Two pawls, each 9.3 mm wide with an 8 mm bore, sit side by side on this pivot and stop a strap tensioner's ratchet from running back. The pivot spans a 6 mm outer lug and a 6.6 mm inner cheek whose facing sides are 19 mm apart, both bored 8 mm; it is fitted after the pawls are in place, from the outside, and a fixed wall stands only 0.4 mm beyond the cheek, which has the side play to touch it, and the end of a 5 mm dowel stands 0.3 mm proud of the wall opposite this pivot. Either pawl may carry the full 2.6 kN, acting 6.8 mm from the nearer support, and must swing freely in dust and thin oil; 4,000 a year.

The pin must go in from outside, stop at the right depth and stay there. I give it a 10 mm head, 1.5 mm thick, that lands on the outer lug. The first 5.8 mm under the head are 8.04 mm across, a press fit in that lug. The rest is 7.95 mm, so it slides through the pawls and the cheek, and they swing freely. The tip ends 0.1 mm inside the cheek and cannot rub on the wall. It can rub on the dowel, though, which is only 0.2 mm from the tip and narrow enough to enter the cheek's bore: when the cheek drifts toward the wall, the tip lands on the dowel first. The dowel must be ground 0.5 mm shorter at this end, so that it lies 0.2 mm below the wall's face; the pin can then stay as drawn.

Taken between the facing sides, the bending moment is 2,600 x 6.8 x 12.2 / 19 = 11.4 Nm, or about 230 MPa in the shank. Hardened 42CrMo4 carries that easily and resists wear from the pawls.

The pin is turned, hardened, ground and blackened, with 0.4 mm chamfers at both ends.

CAD program (CadQuery, mm):

```python
"""Retaining pawl pin."""

import cadquery as cq

PLAY, GRIP = 0.05, 0.04  # running and press fits, on the diameter
LEAD = 0.4
INNER_Y = (8.4, 15)
LUG_Y = (34, 40)
HOLD_PIN_D, HOLD_HEAD_D, HOLD_HEAD_T = 8, 10, 1.5


def turning(*steps, lead=LEAD):
    """A round piece along z from (diameter, from, to) steps, with both ends chamfered."""
    part = cq.Workplane("XY")
    for d, z0, z1 in steps:
        part = part.union(cq.Workplane("XY", origin=(0, 0, z0)).circle(d / 2).extrude(z1 - z0))
    return part.faces("<Z or >Z").edges().chamfer(lead)


def pin_steps(d, head, head_y, tip_y):
    """A pin's seat, whose nominal diameter is head, is pressed into one support, and its shank reaches into the other."""
    seat, length = abs(head_y[1] - head_y[0]) - 0.2, abs(tip_y - head_y[0]) - 0.1
    return (head + GRIP, 0, seat), (d - PLAY, seat, length)


HOLD_PIN = ((HOLD_HEAD_D, -HOLD_HEAD_T, 0), *pin_steps(HOLD_PIN_D, HOLD_PIN_D, LUG_Y[::-1], INNER_Y[0]))  # its head stops on the lug

result = turning(*HOLD_PIN)
```
